- Carries the top end of a saw blade up and down, up to about 1,600 times a minute.
- Datum: the upper of two joints; the second is 15.5 below it.
- Arms: they come from behind. Eyes are 13.6 across and 9.3 wide with a 0.5 shim at each side. Each turns on a bush 10.4 long, which this part must grip end to end with an M4 screw.
- Slider with the blade clamp: a bar 10 fore and aft by 6 across, upright, centred 14.5 in front. It moves 1.5 and must not twist. When tensioned, its shoulders come up to 0.5 below the datum.
- Tension lever: 14 wide, hinged on the slider 22.5 above the datum when shut, with its cam reaching 10.5 down to this part.
- Pull: 110 N downward on the slider, through the cam.
- Sawdust everywhere; 2,000 a year.

It reverses at every stroke, so it should be light: A380, die-cast with two slides. Castings need draft, and the guiding faces cannot have it. So the fork is milled to 10.4 mm, the joints are drilled 4.1 mm and the slider's guide is broached to 10.1 × 6.1 mm.

The fork is open at the back. Its cheeks are 2.3 mm thick. The pull, 14.5 mm ahead of joints 15.5 mm apart, puts about 150 N on the upper one: 150/(2 × 2.3 × 4) = 8 MPa.

The top, where the lever's cam rests, is 12 mm above the datum along its middle. The 1.5° draft makes it fall 0.2 mm to each side, so the cam bears close beside the guide, about 0.1 mm lower. The underside round the guide is at 0.5 mm, which leaves the slider's shoulders 1 mm of room. That gives a guide 11.5 mm long. Pads 1.5 mm thick strengthen its sides.

The part in CadQuery (millimetres):

```python
"""Upper holder."""

import cadquery as cq

ARM_PITCH = 15.5
FORK_HALF = 5.2
HOLDER_HALF = 7.5
HOLDER_PAD = 1.5
CLAMP, FORK_FRONT, HOLDER_TOP = (-14.5, -20), -7.4, 12  # from the holder's upper pivot
SLIDER_L = 10
SLIDER_W = 6
SUPPORT_PIVOTS = [(0, 0), (0, -ARM_PITCH)]
DRAFT = 1.5


def upper_holder_blank():
    side = (
        cq.Sketch()
        .polygon([
            (-24, 0.5), (-9, 0.5), (-9, -17), (-3, -20), (4, -ARM_PITCH), (4, 0),
            (0.5, 4), (0.5, HOLDER_TOP), (-24, HOLDER_TOP), (-24, 0.5),
        ])
        .vertices("<X").fillet(1).reset()
        .vertices(cq.selectors.NearestToPointSelector((-9, -17, 0))).fillet(2).reset()
        .vertices(cq.selectors.NearestToPointSelector((0.5, HOLDER_TOP, 0))).fillet(2).reset()
        .push(SUPPORT_PIVOTS).circle(6.7).reset()
        .clean()
    )
    pad = (
        cq.Sketch()
        .polygon([
            (-24, 0.5), (-11, 0.5), (-11, HOLDER_TOP - 3), (-24, HOLDER_TOP - 3), (-24, 0.5),
        ])
        .vertices().fillet(1).reset()
    )
    half = (
        cq.Workplane("XY").placeSketch(side).extrude(HOLDER_HALF, taper=DRAFT)
        .union(cq.Workplane("XY").placeSketch(pad).extrude(HOLDER_HALF + HOLDER_PAD, taper=DRAFT))
    )
    return half.union(half.mirror("XY"))


fork = (
    cq.Workplane("XY", origin=(FORK_FRONT, 0, 0))
    .box(20, 60, 2 * FORK_HALF, centered=(False, True, True))
)
bores = cq.Workplane("XY").pushPoints(SUPPORT_PIVOTS).circle(4.1 / 2).extrude(50, both=True)
slider = cq.Workplane("XY", origin=(CLAMP[0], 0, 0)).box(SLIDER_L + 0.1, 60, SLIDER_W + 0.1)

result = upper_holder_blank().cut(fork).cut(bores).cut(slider)
```
